The robot's waist needs a white front panel that comes off for service; 100 a year. It carries no load beyond knocks, and works indoors.

Datum: the midpoint between two M3 threads, 80 mm apart and level, in the front face of the trunk's frame plate. These are the only fixing points.

The panel fills an opening in the black waist cover. The opening ends 140 mm below the datum, where it is about 127 mm wide with rounded corners. It is 167 mm wide at 62 mm below, and 173 mm at the top. At the datum's height the waist cover's surface lies about 39 mm ahead of the plate at the middle, and curves back to 34 mm at the opening's sides.

Above, the chest shell's lower edge lies about 60 mm over the datum. Its raised middle stands 10 mm proud of the surface beside it, and the panel must carry that shape on downward. Leave an even, narrow gap all round.

A hundred small curved panels a year don't call for a mould, so this one is sintered in PA12 and painted white.

It is a hollow tray with 2.5 mm walls. Its front stands 10 mm proud of the waist and follows the trunk's curve, so the chest's raised middle runs on without a step. The side and lower edges turn back to the waist's surface, which stiffens the panel and hides its inside; the top edge stays open, under the chest shell. A gap of 0.6 mm remains to the waist cover and the chest shell.

The frame lies nearly 50 mm behind the front, so two hollow posts reach back to it. Each has a well, 7 mm across at the bottom, for the head of an M3 screw, with 3 mm of nylon under the head. The screw clamps the post straight onto the plate, and the thin front isn't bent.

Both screws sit in the upper half, as the frame offers no others. For the lower edge, 139 mm below them, the stiffness of their two posts alone is too little for knocks: a push of 10 N there would bend the posts so far that the edge sinks in by over 4 mm. So the panel has two more posts, 10 mm thick and without screws, 126 mm below the datum and 30 mm to each side of the middle. They end 0.3 mm short of the frame plate, which is flat and free there, and so stop the edge once it has sunk in by 0.3 × 139 / 126 = 0.33 mm.

The part in CadQuery (millimetres):

```python
"""Belly cover. It faces -y, and z points up; the brief's datum lies at (0, -57.5, 1052)."""

import math
import cadquery as cq

CLEARANCE = 3.4  # ISO 273, M3
PELVIS_Y = 57.5
WALL, SEAM, DRAFT = 2.5, 0.6, math.tan(math.radians(1))
# z, half width, front, back, power of the outline
TORSO_ROWS = [(872, 123, -84, 83, 5), (900, 128, -88, 98, 4.5), (960, 130, -94, 114, 4), (1040, 130, -96, 120, 4), (1110, 137, -98, 124, 4), (1200, 162, -104, 128, 3.6),
              (1280, 185, -108, 126, 3.4), (1340, 191, -106, 118, 3.4), (1380, 189, -94, 102, 3.4), (1402, 179, -76, 82, 3.4), (1415, 146, -56, 60, 3.4), (1421, 88, -34, 38, 3.4)]
CHEST_Z, BREAST_PROUD = 1110, 10
WELL_D = 7
BREAST_EDGE = [(62, 914, 22), (82, 990, 150), (88, 1230, 200), (128, 1345, 200), (142, 1440, 0)]  # half width, z, corner radius
BELLY_POINTS = [(-40, 1052), (40, 1052)]
EDGE_STOP_D, EDGE_STOPS = 10, [(-30, 926), (30, 926)]  # posts that end just short of the frame plate, and stop the lower edge in a knock
GRIP = 3  # from the head's seat to the tapped piece


def loft_section(z, half, front, back, n, slope):
    """The outline across Z at z. n: 2 an ellipse, 3 full, 6 nearly square. Both halves lean in from y = 0 by slope, the draft."""
    edges = []
    for high in (back, front):
        lean = min(slope * abs(high), 0.6 * half)
        turns = [k * math.pi / 400 for k in range(401)]
        rise = [abs(math.sin(t)) ** (2 / n) if 0 < k < 400 else 0 for k, t in enumerate(turns)]
        fine = [cq.Vector((half - lean * r) * math.copysign(abs(math.cos(t)) ** (2 / n), math.cos(t)), high * r, z) for t, r in zip(turns, rise)]
        run = [0]
        for a, b in zip(fine, fine[1:]):
            run.append(run[-1] + (b - a).Length)
        points, i = [fine[0]], 0
        for k in range(1, 12):
            s = run[-1] * k / 12
            while run[i + 1] <= s:
                i += 1
            points.append(fine[i] + (fine[i + 1] - fine[i]) * ((s - run[i]) / (run[i + 1] - run[i])))
        points.append(fine[-1])
        ways = [cq.Vector(-lean, way * high, 0).normalized() * (run[-1] / 12) for way in (1, -1)]
        edges.append(cq.Edge.makeSpline(points, tangents=ways, parameters=list(range(13)), scale=False))
    return cq.Wire.assembleEdges(edges)


def even(rows):
    """Rows at even steps, on curves that pass through the given ones and never overshoot them: a loft through uneven sections bulges."""
    steps = [math.hypot(b[0] - a[0], max(abs(v - u) for u, v in zip(a[1:4], b[1:4]))) for a, b in zip(rows, rows[1:])]
    rates = [[(v - u) / h for u, v in zip(a, b)] for a, b, h in zip(rows, rows[1:], steps)]
    slopes = [rates[0], *([2 * p * q / (p + q) if p * q > 0 else 0 for p, q in zip(a, b)] for a, b in zip(rates, rates[1:])), rates[-1]]
    out, count = [], min(max(round(sum(steps) / 15), 20), 40)
    for i in range(count):
        s, k = i * sum(steps) / (count - 1), 0
        while k < len(steps) - 1 and s > steps[k]:
            s, k = s - steps[k], k + 1
        t, h = s / steps[k], steps[k]
        out.append([(1 + 2 * t) * (1 - t) ** 2 * a + t * (1 - t) ** 2 * h * p + t * t * (3 - 2 * t) * b + t * t * (t - 1) * h * q
                    for a, b, p, q in zip(rows[k], rows[k + 1], slopes[k], slopes[k + 1])])
    return out


def inset(rows, wall):
    """The rows of the room inside a wall."""
    out = []
    for k, row in enumerate(rows):
        a, b = rows[max(k - 1, 0)], rows[min(k + 1, len(rows) - 1)]
        sides = [row[i] + way * wall * math.hypot(1, (b[i] - a[i]) / (b[0] - a[0])) for i, way in ((1, -1), (2, 1), (3, -1))]
        out.append((row[0], *sides, row[4]))
    out[0] = (out[0][0] + wall, *out[0][1:])
    out[-1] = (out[-1][0] - wall, *out[-1][1:])
    return out


def torso_body(wall=0, raised=False):
    """The torso as a smooth solid, or with wall the room inside it."""
    rows = TORSO_ROWS
    if raised:
        rows = [(z + 1.5, x + 2, front - BREAST_PROUD, back + BREAST_PROUD, n) for z, x, front, back, n in rows]
    if wall:
        rows = inset(rows, wall)
    rows = even(rows)
    sections = []
    for k, row in enumerate(rows):
        a, b = rows[max(k - 1, 0)], rows[min(k + 1, len(rows) - 1)]
        steep = min(math.hypot(1, abs(b[1] - a[1]) / (b[0] - a[0])), 4)
        sections.append(loft_section(*row, math.tan(math.radians(1.5)) * steep))
    return cq.Workplane(obj=cq.Solid.makeLoft(sections))


def breast_outline(grow, level):
    """The breastplate's outline with rounded corners, at y = -level."""
    (x0, z0, r0), *upper = BREAST_EDGE
    half = [(x0 + grow, z0 - grow, r0 + grow), *[(x + grow, z, r) for x, z, r in upper]]
    corners = half + [(-x, z, r) for x, z, r in half[::-1]]
    arcs = []
    for before, corner, after in zip(corners[-1:] + corners, corners, corners[1:] + corners[:1]):
        here, r = cq.Vector(*corner[:2]), corner[2]
        back = (cq.Vector(*before[:2]) - here).normalized()
        on = (cq.Vector(*after[:2]) - here).normalized()
        angle = back.getAngle(on) / 2
        reach = r / math.tan(angle)
        middle = here + (back + on).normalized() * (r / math.sin(angle) - r)
        arcs.append((r, *[(p.x, p.y) for p in (here + back * reach, middle, here + on * reach)]))
    wire = cq.Workplane("XZ", origin=(0, -level, 0)).moveTo(*arcs[-1][3])
    for r, start, middle, end in arcs:
        wire = wire.lineTo(*start)
        if r:
            wire = wire.threePointArc(middle, end)
    return wire.close().val()


def breastplate(grow=0):
    """A drafted prism from the parting outward; its outline is grown by grow at y = -100."""
    sections = [breast_outline(grow + 3 * DRAFT * (100 - level), level) for level in (-5, 150)]
    return cq.Workplane(obj=cq.Solid.makeLoft(sections, True))


def drafted_above(z):
    """All above a floor that rises from z at the parting."""
    points = [(0, z), (200, z + 200 * DRAFT), (200, 1500), (-200, 1500), (-200, z + 200 * DRAFT)]
    return cq.Workplane("YZ").polyline(points).close().extrude(200, both=True)


def drafted_posts(d, y, length, widen):
    """Cones at the belly screws, from y outward."""
    cone = cq.Solid.makeCone(d / 2, (d + widen) / 2, length)
    return cq.Workplane("XZ", origin=(0, y, 0)).pushPoints(BELLY_POINTS).eachpoint(lambda loc: cone.moved(loc), True)


# the room inside, less the bosses that reach to the frame and the edge stops
bosses = drafted_posts(WELL_D + 1.4 * WALL, -PELVIS_Y, 97 + GRIP, 120 * DRAFT)
edge_stops = cq.Workplane("XZ", origin=(0, -PELVIS_Y - 0.3, 0)).pushPoints(EDGE_STOPS).circle(EDGE_STOP_D / 2).extrude(97)
room = (
    torso_body(WALL, True)
    .intersect(breastplate(-WALL))
    .union(torso_body(WALL))
    .cut(bosses)
    .cut(edge_stops)
)

# the wells for the screws, and their clearance holes
wells = drafted_posts(WELL_D, -PELVIS_Y - GRIP, 100, 120 * DRAFT)
holes = (
    cq.Workplane("XZ", origin=(0, -PELVIS_Y - GRIP, 0))
    .pushPoints(BELLY_POINTS)
    .circle(CLEARANCE / 2)
    .extrude(10, both=True)
)

cover = (
    torso_body(0, True)
    .intersect(breastplate())
    .union(torso_body())
    .intersect(breastplate(1))
    .cut(drafted_above(CHEST_Z - SEAM))
    .cut(room)
    .cut(wells)
    .cut(holes)
)

result = cover
```
